Keep splashes out of a robot's hull at its rear service opening, where a flat cover is screwed over a flat wall.

- Opening in the wall: 260 x 92, corner radius 15. Its centre is the datum.
- Cover: 344 x 146, corner radius 5, same centre, 3 mm aluminium.
- Six M6 screws at (±150, ±60) and (0, ±60). Each enters a nut whose head, 13 across, stands 1.5 proud of the wall. The cover is pulled down onto these heads, so the gap is 1.5.
- The seal must not show outside the cover or hang into the opening.
- It should stay in place while the cover is off.
- Damp greenhouse air; the cover is opened for service.
- 200 a year.

The nut heads hold the gap at 1.5 mm whatever the screws' torque, so the seal has to be soft enough to close fully at that gap without bowing a 3 mm cover. I use closed-cell foam 2.5 mm thick with adhesive on one side. It is squeezed by 1.0 in 2.5, or 40%, at the screws, and has some reserve where the cover gives between them.

The outline is 342 x 144, 1 mm inside the cover all round, so nothing shows. The inside follows the opening. That leaves a band 26 mm wide above and below and 41 mm at the ends.

The screw holes are 13.4 mm, so that the foam lies round the nut heads and not on them. About 5 mm of foam remains outside each hole on the long sides, and 7 mm inside.

One piece has no joints to leak, and a steel-rule die cuts it in one stroke.

The model, in CadQuery:

```python
"""End gasket."""

import cadquery as cq

GASKET_T = 2.5
SEAM = 0.4
RIVET_NUT_HEAD = {5: 10, 6: 13, 8: 16}
HATCH = (260, 92)
PANEL, PANEL_PITCH = (344, 146), (300, 120)
BOTH = (-1, 1)


def grid(across, along):
    return [(i * across / 2, j * along / 2) for i in BOTH for j in BOTH]


def border(across, along):
    """The corners of a rectangle, then the middles of its sides: first of those that run across."""
    return grid(across, along) + [(0, s * along / 2) for s in BOTH] + [(s * across / 2, 0) for s in BOTH]


HATCH_SCREWS = border(*PANEL_PITCH)[:6]


def head_room(d):
    return RIVET_NUT_HEAD[d] / 2 + SEAM / 2


opening = cq.Workplane("XY").box(*HATCH, GASKET_T).edges("|Z").fillet(15)

gasket = (
    cq.Workplane("XY")
    .box(PANEL[0] - 2, PANEL[1] - 2, GASKET_T)
    .edges("|Z")
    .fillet(4)
    .cut(opening)
    .faces(">Z")
    .workplane(origin=(0, 0, 0))
    .pushPoints(HATCH_SCREWS)
    .hole(2 * head_room(6))
)

result = gasket
```
